Three soft polyurethane hoses run side by side over the deck of a toy loader, from the levers to the arm. They need something to keep them together as a flat row, so that they don't get caught by the arm.

Each hose is 4 mm outside and 2.5 mm inside, and full of water. Both ends are already connected when your part goes on, so it can't be threaded over them. It hangs on the hoses and touches nothing else. It must not pinch a hose, as that would slow the arm. The only load is a child's fingers putting it on and taking it off, often with wet hands. Take the middle of the row as datum. 60,000 a year.

Since the hose ends are taken, the clip has to open at the side. It is a flat ring with a room of 4 x 12 mm, just the size of three hoses in a row, so none is squeezed once inside. A gap 3 mm wide in the middle of one long side lets the hoses in one at a time. Each gives by 1 mm as it passes and can't fall out by itself.

The wall is 1.3 mm and the clip 5 mm wide along the hoses. A bead round its middle, 1.2 mm wide and 0.4 mm high, gives wet fingers a hold. A low pad stands on the side opposite the gap.

I mould it in ABS, with the pull along the hoses and the parting in the middle. Room and gap then run straight through, and the mould needs no slide.

The part in OpenSCAD (millimetres):

```openscad
// Small hose clip.

$fn = 96;

RIB = 1.2;
HOSE_D = 4;
CLIP_WIDE = 5;
CLIP_WALL = 1.3;
HOSES = 3;
eps = 0.01;

module box(x0, x1, y0, y1, r = 0) {
    offset(r = r) offset(delta = -r)
        translate([x0, y0]) square([x1 - x0, y1 - y0]);
}

// A flat ring that is sprung over its hoses, which lie side by side along y.
module hose_clip(count) {
    inner = count * HOSE_D / 2;
    outer = inner + CLIP_WALL;
    r = HOSE_D / 2;

    difference() {
        union() {
            linear_extrude(CLIP_WIDE, center = true) {
                box(-r - CLIP_WALL, r + CLIP_WALL, -outer, outer, 2.6);
                box(-r - CLIP_WALL - 0.7, -r, -outer + 2.5, outer - 5.5);
            }
            // a bead round its middle
            linear_extrude(RIB, center = true)
                box(-r - CLIP_WALL - 0.4, r + CLIP_WALL + 0.4, -outer - 0.4, outer + 0.4, 3);
        }
        linear_extrude(CLIP_WIDE + 2 * eps, center = true) {
            box(-r, r, -inner, inner, 1.6);
            box(0, r + 3, -1.5, 1.5);
        }
    }
}

hose_clip(HOSES);
```
